A ceramic tube has to hang gas-tight inside a stainless body, and the two expand differently: 7 against 18 ppm/K. Your part joins them in a vacuum feedthrough.

Measure from the seat in the body, positive towards the vacuum. The body's bore is 3.9 mm from 0 upwards, with a 0.1 mm corner radius at the seat. The alumina tube is 2.2 mm across and runs through from −2.8 to 6.0, with a metallised band for you at 2.8 to 3.7. A live cap starts at 5.1; stay at least 1 mm short of it.

The tube pulls towards the vacuum with 12 N, plus 1 N sideways acting at −4.95. Everything goes through one vacuum furnace run at 820 °C, standing on the seat, with filler laid above each joint. After that come repeated 450 °C bakes and cooling to −200 °C. Quantity: 2,000 a year.

Between 20 and 450 °C the steel outgrows the alumina by 0.47%, so this part has to flex. Kovar, at 5.3 ppm/K, stays close to the ceramic. The sleeve is drawn from strip, which gives an even 0.15 mm wall.

The foot is 3.85 mm outside, for a 0.025 braze gap each side in the body. The neck is 2.28 inside, for 0.04 round the ceramic. About 1.8 mm of free wall separates the two straight lands, while bending dies to a twentieth in about 1.2. The foot is no thicker than the rest, so it follows the steel.

A 45° shoulder above the foot sheds molten filler into that joint. Outside bend radii of 0.45 leave at least 0.3 inside, two walls, for drawing. Pull and side load are small: 12 / 1.15 + 7.75 / 0.66 = 22 MPa in the neck. The foot still yields slightly at each bake, so its life needs a cycling test.

CAD program (OpenSCAD, mm):

```openscad
// Transition sleeve.

$fn = 96;

SKIRT_BORE = 3.9;  // the body's bore around the foot
INSULATOR_D = 2.2;
BRAZE_PLAY = 0.08;  // on the diameter, for metallising, nickel and filler
LAND_D = INSULATOR_D + BRAZE_PLAY;  // braze lands of sleeve and cap on the insulator
LAND_L = 0.9;
WALL = 0.15;
DRAW_R = 3 * WALL;
FOOT_D = SKIRT_BORE - 0.05;  // braze land in the shell
FOOT_L = 1.2;
KNEE_D = 3;  // top of a 45 degree shoulder that sheds the filler into that joint
FREE_L = 1.6;
NECK_D = LAND_D + 2 * WALL;
SLEEVE_L = FOOT_L + FREE_L + LAND_L;
RUNOUT = 2 * DRAW_R;  // keeps the rounded ends of the outline clear of the sleeve

// The sleeve's outside as a profile, with foot and neck running past these heights.
module sleeve_form(start, end) {
    bends = [
        [FOOT_D / 2, FOOT_L],
        [KNEE_D / 2, FOOT_L + (FOOT_D - KNEE_D) / 2],
        [NECK_D / 2, FOOT_L + FREE_L]
    ];
    offset(r = -DRAW_R) offset(delta = DRAW_R)  // inner bends
        offset(r = DRAW_R) offset(delta = -DRAW_R)  // outer bends
            polygon(concat(
                [[-RUNOUT, start - RUNOUT], [FOOT_D / 2, start - RUNOUT]],
                bends,
                [[NECK_D / 2, end + RUNOUT], [-RUNOUT, end + RUNOUT]]
            ));
}

module sleeve() {
    rotate_extrude()
        intersection() {
            difference() {
                sleeve_form(0, SLEEVE_L);
                offset(delta = -WALL) sleeve_form(0, SLEEVE_L);
            }
            square([FOOT_D, SLEEVE_L]);
        }
}

sleeve();
```
